A fork that carries 40 kg bags slides under a gripper on two rails, and this part joins the fork to the two rail blocks on one side. The blocks are 92 mm long and 44 mm wide, with centres 130 mm apart along the rail. Each has four M5 threads, 6 mm deep, at 50 x 32 mm. Below hangs the fork's upright, a 30 mm square steel tube centred under the outer block. A 4 mm steel gusset, 110 mm long, runs from the tube toward the other block. Bag and clamp put about 90 N m of pitching moment and 400 N of downward load on each side. So that the blocks run freely, the seats on both sides of the fork must lie in one plane within 0.02 mm. 120 a year.

The blocks need a flat seat and the tube needs something to be welded to, so the part is a plain steel bar between them. In S235 it welds readily to the steel tube and gusset.

It measures 230 x 48 mm, 4 mm beyond the blocks at each end and 2 mm at each side. The pitching moment loads the blocks with 90 / 0.13 = 690 N up and down. The gusset backs the plate almost to the inner block's centre, so 8 mm is stiff enough. That thickness also lets an M5 x 14 screw with a washer reach 5 mm into the 6 mm thread.

Welding would spoil a seat that was finished first. The plate is therefore laser cut from 10 mm, welded to the fork, and only then faced to 8 mm together with its partner in one set-up; that is how both come into one plane. The eight 5.5 mm holes and the 0.5 mm chamfer round the top are made in the same clamping.

CAD program (CadQuery, mm):

```python
"""Fork runner."""

import cadquery as cq

CLEAR = {3: 3.4, 4: 4.5, 5: 5.5, 6: 6.6, 8: 9, 10: 11, 12: 13.5, 16: 17.5}
RAIL_20 = dict(w=20, h=17.5, screw=5, sink=(9.5, 8.5), block=(92, 44, 30), under=4.6, holes=(50, 32), tap=6)
PLATE_BREAK = 0.5


def grid(x, y, cx=0, cy=0):
    """The four corners at plus and minus x and y about a centre."""
    return [(cx + i * x, cy + j * y) for i in (-1, 1) for j in (-1, 1)]


FORK_X = 505
RUNNER_L = 230
RUNNER_W = 48
RUNNER_T = 8
RUNNER_X = 440
FORK_BLOCKS = (375 - RUNNER_X, FORK_X - RUNNER_X)
RUNNER_SCREWS = [p for x in FORK_BLOCKS for p in grid(RAIL_20["holes"][0] / 2, RAIL_20["holes"][1] / 2, x)]


result = (
    cq.Workplane("XY")
    .box(RUNNER_L, RUNNER_W, RUNNER_T, centered=(True, True, False))
    .edges("|Z")
    .fillet(4)
    .faces(">Z")
    .edges()
    .chamfer(PLATE_BREAK)
    .faces(">Z")
    .workplane(origin=(0, 0, RUNNER_T))
    .pushPoints(RUNNER_SCREWS)
    .hole(CLEAR[5])
)
```
